The trigger of a hand-held spray gun swings on this pin.

- Trigger: a channel 22.5 mm wide outside, with cheeks 1.5 mm thick and a 5.1 mm hole in each.
- Gun body: a 5 mm hole between the cheeks, in line with theirs.
- Motion: about 13 degrees of swing, many times a minute.
- Load: up to 165 N across the pin, shared by the two cheeks, when the trigger is squeezed hard against its stop.
- The cheeks must stay free to turn, and the pin must not work its way out.
- A mechanic must be able to remove it with hand tools and fit it again.
- Wiped with paint thinner.
- One per gun, 20,000 guns a year.

Strength is no issue: 83 N a side on a 4.94 mm shank is 83 / 19 = 4 MPa in shear. The diameter follows the holes, with 0.06 mm of play in the body.

What matters is keeping the pin in place while it can still be taken out. One end has a head, 8.5 mm across and 1.5 mm thick. The other has a 4 mm groove for a standard E-clip, which pulls off sideways. Head and clip stand 22.95 mm apart, so the 22.5 mm trigger keeps 0.45 mm of side play and is never pinched. The end is tapered to 4.3 mm to find the holes.

At 20,000 a year the pin is cold headed from 304 stainless wire and the groove rolled, so hardly any metal is cut. The head is 1.7 times the wire's diameter, which is easy to form.

The model, in FreeCAD:

```python
"""Trigger stud."""

import FreeCAD as App
import Part
from FreeCAD import Vector

PLAY = 0.06
STUD_D = 5
TRIGGER_WIDTH = 22.5
STUD_HEAD_D, STUD_HEAD = 8.5, 1.5
GROOVE_D, GROOVE_START, GROOVE_END = 4, TRIGGER_WIDTH + 0.45, TRIGGER_WIDTH + 1.2
STUD = [(STUD_HEAD_D - 1, -STUD_HEAD), (STUD_HEAD_D, 0.5 - STUD_HEAD), (STUD_HEAD_D, 0), (STUD_D - PLAY, 0), (STUD_D - PLAY, TRIGGER_WIDTH + 2.3), (4.3, TRIGGER_WIDTH + 2.6)]

points = [(0, STUD[0][1]), *[(d / 2, z) for d, z in STUD], (0, STUD[-1][1])]
profile = Part.makePolygon([Vector(x, 0, z) for x, z in points + points[:1]])
blank = Part.Face(profile).revolve(Vector(0, 0, 0), Vector(0, 0, 1), 360)

groove_base = Vector(0, 0, GROOVE_START)
groove_width = GROOVE_END - GROOVE_START
clip_groove = Part.makeCylinder(STUD_HEAD_D, groove_width, groove_base).cut(
    Part.makeCylinder(GROOVE_D / 2, groove_width, groove_base)
)

result = blank.cut(clip_groove)
Part.show(result)
```
